A meat bandsaw's lower wheel and belt run in a welded box, 320 mm wide, 410 deep and 265 high. This piece closes its front and its right side. Measure x from the middle of the front, y back from its face and z up from the underside.

- The other walls and a partition are welded to it.
- Front: a lift-off door, 262 × 192 mm, sits in the wall, centred at x 0, z 132.5.
- Right side: a turning coupling, 32 mm across, passes through at y 205, z 133. A grinder hangs there on two M8 bolts, 43 mm above and below, and must shift 1 mm any way to line up. It reacts 15 Nm.
- Top: table rails stand on pressed-in M6 studs at (±147, 12) and (147, 292).
- Underside: M6 bolts to the stand at (±143, 16) and (143, 394).
- Wet, salty surroundings; 1,200 a year.

Both walls come from one blank of 1.9 mm DC01 steel, laser cut and folded, so the corner between door and grinder is a bend and not a weld seam. After welding, the box is powder coated.

Flanges 28 mm wide, top and bottom, take the rail studs and the stand bolts and stiffen the edges. Those on the right wall start 28.5 mm back, just clear of the front ones, so the folds don't collide.

The door opening is 267 × 197 mm, a gap of 2.5 mm all round, and leaves 34 mm of wall above and below. The coupling gets a 36 mm hole, 2 mm clear a side. The grinder's bolt holes are 10 mm, which gives M8 bolts the 1 mm of shift. Its torque puts only 15 / 0.086 = 174 N across each bolt, which clamping friction can hold. But a bare M8 nut bears on a face only about 11.6 mm across. With the bolt shifted 1 mm it reaches 5.8 - 1 = 4.8 mm on one side, short of the hole's 5 mm radius, and would dig into the thin wall. So each nut gets an M8 washer, 16 mm across, between it and the wall. The washer can slip 0.2 mm on its bolt and still reaches 8 - 1 - 0.2 = 6.8 mm, 1.8 mm past the hole's edge. It takes up 1.6 mm of the bolt's length.

The part in OpenSCAD (millimetres):

```openscad
// Case front. The door wall and the grinder wall.

$fn = 96;

WALL = 1.9;
RELIEF = 2.5;  // a flange stops so many thicknesses short of a corner
CLEAR_6 = 6.6;
W = 320;
D = 410;
STAND_Z = 360;
STAND_H = 188;
SPACER_H = 25;
SPACER_X = 143;
SPACER_Y = 16;
CASE_Z = STAND_Z + STAND_H + SPACER_H;
CASE_H = 265;
CASE_RIM = 28;
DOOR_W = 262;
DOOR_H = 192;
DOOR_GAP = 2.5;
AXIS_Y = D / 2;
LOWER_Z = 706;
COUPLING_D = 32;
RAIL_Y = [1, 303];
RAIL_STUD_X = 147;
RAIL_STUD_Y = 11;
BRACKET_BOLT = 43;

eps = 0.01;

// A channel outline, open to +x, with its two corners at x = 0 rounded.
module rim_outline(depth, height, r) {
    hull() {
        for (y = [r, height - r])
            translate([r, y]) circle(r);
        translate([r, 0]) square([depth - r, height]);
    }
}

// A length of case wall with its top and bottom flange.
module case_rim(length) {
    rotate([90, 0, 90])
        linear_extrude(length)
            difference() {
                rim_outline(CASE_RIM, CASE_H, 2 * WALL);
                translate([WALL, WALL])
                    rim_outline(CASE_RIM - WALL + eps, CASE_H - 2 * WALL, WALL);
            }
}

// A rectangle with its corner at +x, y = 0 rounded.
module corner_outline(width, depth, r) {
    hull() {
        square([width - r, depth]);
        translate([0, r]) square([width, depth - r]);
        translate([width - r, r]) circle(r);
    }
}

GAP = RELIEF * WALL;
STUDS = [for (y = [RAIL_Y[0] + RAIL_STUD_Y, RAIL_Y[1] - RAIL_STUD_Y], s = [-1, 1]) [s * RAIL_STUD_X, y]];
SPACERS = [for (y = [SPACER_Y, D - SPACER_Y], s = [-1, 1]) [s * SPACER_X, y]];

module walls() {
    translate([-W / 2, 0, GAP])
        linear_extrude(CASE_H - 2 * GAP)
            difference() {
                corner_outline(W, D, 2 * WALL);
                translate([-eps, WALL])
                    corner_outline(W - WALL + eps, D - WALL + eps, WALL);
            }
}

module door_rim() {
    translate([-W / 2, 0, 0]) case_rim(W - GAP);
}

module grinder_rim() {
    translate([W / 2, CASE_RIM + 0.5, 0])
        rotate([0, 0, 90])
            case_rim(D - CASE_RIM - 0.5);
}

module door() {
    translate([0, 0, CASE_H / 2])
        rotate([90, 0, 0])
            linear_extrude(2 * (WALL + eps), center = true)
                offset(r = 2) offset(delta = -2)
                    square([DOOR_W + 2 * DOOR_GAP, DOOR_H + 2 * DOOR_GAP], center = true);
}

// A hole along the shaft through the grinder wall, z from the shaft's axis.
module shaft_hole(d, z = 0) {
    translate([0, AXIS_Y, LOWER_Z - CASE_Z + z])
        rotate([0, 90, 0])
            cylinder(d = d, h = W);
}

module coupling_hole() {
    shaft_hole(COUPLING_D + 4);
}

// room to line the bracket up with the shaft; an M8 washer under each nut covers the hole
module bracket_holes() {
    for (s = [-1, 1])
        shaft_hole(10, s * BRACKET_BOLT);
}

module stud_holes() {
    for (p = STUDS)
        translate([p[0], p[1], CASE_H - WALL - eps])
            cylinder(d = 6, h = WALL + 2 * eps);
}

module spacer_holes() {
    for (p = SPACERS)
        translate([p[0], p[1], -eps])
            cylinder(d = CLEAR_6, h = WALL + 2 * eps);
}

difference() {
    union() {
        walls();
        door_rim();
        grinder_rim();
    }
    door();
    coupling_hole();
    bracket_holes();
    stud_holes();
    spacer_holes();
}
```
